A lidar stands on the robot's nose, where a cable drum or a knee will hit it sooner or later. It needs a guard over it that hides as little of its view as possible.

Zero height is 0.5 mm above the mouths of two sockets in the nose. They are 8.1 mm wide, 13.5 mm deep and vertical, 132 mm to each side of the middle. The lidar's dome is 48 mm across, its top is at 24.5 mm, and its axis lies 8 mm behind the line between the sockets. Two stays of 8 mm rod will come from behind at 57 mm height, 85 mm to each side, and are to be welded to the guard. Reckon with someone leaning on it with 100 N. Both ends of the robot have one: 80 a year.

One bent rod guards the dome from above, but not yet from ahead. Its legs stand where the sockets are: straight out to the sides, where each hides only about 3.5° of the lidar's view. The view ahead stays open. So does the way to the dome from there: its front stands 12 mm ahead of the rod, and a knee that comes in low over the nose can still hit it. The guard stops what comes down from above. To stop the knee too, the sockets must move 20 mm forward, and the stays grow by as much: the rod then stands 8 mm ahead of the dome.

The rod is 7.94 mm mild steel. Leaning on the middle gives at most 100 × 264/4 = 6,600 N·mm, or about 135 MPa, under the steel's 235. The top bar runs at 57 mm, level with the stays, so its underside is 28.5 mm above the dome. It is straight out to 88 mm, just past the stays' centres, so they meet a straight rod.

From there the legs slope outward and turn vertical 5 mm above the sockets. All four bends have a 12 mm radius, so one former makes them. The guard is painted after welding, but for the ends that are bonded into the nose. These are masked: the sockets leave only 0.1 mm all round, and the glue needs it.

The model, in build123d:

```python
"""Guard hoop. Zero height is at z = 441, the line between the sockets at y = -414, and ahead is -y."""

from functools import cache
from build123d import *

def mirrored(half):
    """A whole outline from its right half."""
    return [*half, *((-p[0], *p[1:]) for p in half[::-1])]


GUARD_D = 7.938
GUARD_FOOT = (132, -414)
GUARD_KNEE = (94, 498)
GUARD_BEND = 12
GUARD_SOCKET = 14


def rod(points):
    """Round rod along a line of corners."""
    with BuildPart() as bar:
        with BuildLine() as path:
            FilletPolyline(*points, radius=GUARD_BEND) if len(points) > 2 else Line(*points)
        with BuildSketch(Plane(points[0], z_dir=Vector(points[1]) - Vector(points[0]))):
            Circle(GUARD_D / 2)
        sweep(path=path.line)
    return bar.part


GUARD_HOOP = [(x, GUARD_FOOT[1], z) for x, z in mirrored([(GUARD_FOOT[0], 441 - GUARD_SOCKET), (GUARD_FOOT[0], 450), GUARD_KNEE])]


@cache
def make_guard_hoop():
    return rod(GUARD_HOOP)


result = make_guard_hoop()
```
